- Turns the drive axle of a small floor robot from an upright shaft; axes cross at 90°. Distances run along the axle from the crossing point.
- Mate: acetal bevel pinion, 9 teeth, module 0.75, 25° pressure angle, profile shift +0.2. The axle must turn at 9/15 of the pinion's speed.
- Pinion torque: 15 mN·m running at 300 rpm, 58 mN·m at stall, which is cut off within 3 seconds; greased.
- Axle: steel, 2.5 mm, knurled, with a collar face at 1.4 mm. The housing's wall starts at 8.5 mm; the gear also limits the axle's end play against it, and may swell with moisture.
- The housing's floor lies 6.3 mm below the axle's centre line.
- 100,000 a year.

The ratio asks for 15 teeth. They take a shift of −0.2 to match the pinion, and 0.1 mm of backlash. The outside diameter is then 11.9 mm, which clears the floor by almost 0.4 mm.

The teeth are 2.4 mm wide. At stall the force at mid-face is 58 mN·m / 2.76 mm = 21 N. With a mean module of 0.61 and a form factor of 0.35, the root sees 21 / (2.4 × 0.61 × 0.35) = 41 MPa, and about 10 MPa when running. PA6 carries the running load for long, but the stall load, which comes near its strength when moist, only for seconds. It runs well against acetal, and is injection-moulded, parted through the disc behind the teeth.

A 5 mm hub runs from the collar at 1.4 mm to 8.3 mm. Its length gives the 2.45 mm bore a long grip on the knurl. Its end stops 0.2 mm short of the wall, which leaves room for swelling.

CAD program (build123d, mm):

```python
"""Crown gear. Its z is measured along the axle from the upright shaft's axis, which the teeth face."""

from math import acos, atan, atan2, cos, degrees, hypot, pi, radians, sin, tan
from build123d import *

def polar(r, angle, centre=(0, 0)):
    return centre[0] + r * cos(radians(angle)), centre[1] + r * sin(radians(angle))


THIN = 1.5
DRAFT = 1
LEAD_IN = 0.3
STEP_D = 2.5
GRIP_PRESS = 0.05
STEP_PRESS_BORE = STEP_D - GRIP_PRESS
BLOCK_W = 20
COLLAR_PLAY, CROWN_PLAY = 0.15, 0.2  # the axle's end play at the housing's split, with room for the walls' draft and the crown gear's swelling
AXLE_STOPS = (THIN - BLOCK_W / 2 + COLLAR_PLAY, BLOCK_W / 2 - THIN - CROWN_PLAY)  # the axle's collar and the crown gear's hub, between the housing's walls
MODULE = 0.5
PRESSURE = 20
BACKLASH = 0.06
BEVEL_T, CROWN_T, BEVEL_FACE = 9, 15, 2.4  # the greased bevel pair: about 10 MPa at the teeth's roots when running, and 40 at stall
BEVEL_MODULE, BEVEL_PRESSURE, BEVEL_SHIFT, BEVEL_BACKLASH = 0.75, 25, 0.2, 0.1
CROWN_SEAT = 1.4
CROWN_BACK = 5.7
BEVEL_HUB_D = 5
CUT = Mode.SUBTRACT
ORIGIN = [(0, 0)]


def lean(height, draft=DRAFT):
    return abs(height) * tan(radians(draft))


def outline(*corners):
    """A closed outline through corners (u, v) or (u, v, fillet radius)."""
    with BuildSketch() as sketch:
        Polygon(*[corner[:2] for corner in corners], align=None)
        for u, v, *radius in corners:
            if radius:
                fillet(sketch.vertices().sort_by_distance((u, v, 0))[0], radius[0])
    return sketch.sketch


def place(solid, places, mode):
    with Locations(*places):
        add(solid, mode=mode)


def turned(corners, places=ORIGIN, mode=Mode.ADD):
    """Revolves a section (r, z) about an upright axis at each place."""
    place(revolve(Plane.XZ * outline(*corners), Axis.Z, mode=Mode.PRIVATE), places, mode)


def funnel(lower, z0, upper, z1, mode=Mode.ADD):
    loft([Pos(0, 0, z0) * lower, Pos(0, 0, z1) * upper], ruled=True, mode=mode)


def post(places, root, tip, d, draft=DRAFT, mode=Mode.ADD):
    """A round boss, d across at its tip."""
    turned([(0, root), (d / 2 + lean(tip - root, draft), root), (d / 2, tip), (0, tip)], places, mode)


def bore(places, mouth, end, d, draft=0, lead=LEAD_IN):
    """A hole, d across behind the lead-in at its mouth."""
    way = 1 if end > mouth else -1
    start = [(d / 2 + lead, mouth), (d / 2, mouth + way * lead)] if lead else [(d / 2, mouth)]
    turned([(0, mouth), *start, (d / 2 - lean(end - mouth, draft), end), (0, end)], places, CUT)


def teeth(count, shift, addendum=1.0, module=MODULE, pressure=PRESSURE, backlash=BACKLASH, cone=0):
    """Involute teeth; one points along +x. With cone, the pitch angle of a bevel gear: its section in the plane of the pitch circle."""
    pitch_r = module * count / 2 / cos(cone)
    base_r, tip_r, root_r = pitch_r * cos(radians(pressure)), pitch_r + module * (addendum + shift), pitch_r - module * (1.25 - shift)
    thick = module * (pi / 2 + 2 * shift * tan(radians(pressure))) - backlash
    involute = lambda r: tan(angle := acos(min(base_r / r, 1))) - angle
    half = lambda r: degrees(thick / (2 * pitch_r) + involute(pitch_r) - involute(r)) / cos(cone)
    in_plane = lambda r: module * count / 2 / tan(cone) * tan(cone + atan((r / pitch_r - 1) * tan(cone))) if cone else r
    start_r = max(base_r, root_r)
    flank, foot = (start_r, (start_r + tip_r) / 2, tip_r), half(start_r) * (start_r / root_r if cone else 1)
    step = 360 / count
    with BuildLine() as tooth:
        for side in (-1, 1):
            ThreePointArc(*[polar(in_plane(r), side * half(r)) for r in flank])
            if start_r > root_r:
                Line(polar(in_plane(root_r), side * foot), polar(in_plane(start_r), side * half(start_r)))
        ThreePointArc(*[polar(in_plane(tip_r), side * half(tip_r)) for side in (-1, 0, 1)])
        ThreePointArc(*[polar(in_plane(root_r), a) for a in (foot, step / 2, step - foot)])
    with BuildSketch() as sketch:
        make_face([edge.rotate(Axis.Z, k * step) for k in range(count) for edge in tooth.edges()])
    return sketch.sketch


def bevel_teeth(count, mate, shift, addendum, back):
    """A straight bevel gear without its hub. The apex is the origin, and its back is flat at z = back."""
    cone, length, pitch_z = atan2(count, mate), BEVEL_MODULE * hypot(count, mate) / 2, BEVEL_MODULE * mate / 2
    at_toe = lambda rise: ((length - BEVEL_FACE) * sin(cone) + rise * cos(cone), (length - BEVEL_FACE) * cos(cone) - rise * sin(cone))
    outer_r = BEVEL_MODULE * (count / 2 + (addendum + shift) * cos(cone))
    section = teeth(count, shift, addendum, BEVEL_MODULE, BEVEL_PRESSURE, BEVEL_BACKLASH, cone)
    small, large = (scale(section, z / pitch_z, about=(0, 0, 0), mode=Mode.PRIVATE) for z in (1, back + 1))
    dish, front = at_toe(-1.1 * BEVEL_MODULE), at_toe(BEVEL_MODULE)
    with BuildPart() as gear:
        funnel(small, 1, large, back + 1)
        turned([(0, dish[1]), dish, front, (outer_r, front[1]), (outer_r, back), (0, back)], mode=Mode.INTERSECT)
    return gear.part


with BuildPart() as crown:
    add(bevel_teeth(CROWN_T, BEVEL_T, -BEVEL_SHIFT, 1, CROWN_BACK))
    for end in (CROWN_SEAT, AXLE_STOPS[1]):
        post(ORIGIN, CROWN_BACK - 1, end, BEVEL_HUB_D)
    bore(ORIGIN, CROWN_SEAT, AXLE_STOPS[1], STEP_PRESS_BORE)

result = crown.part
```
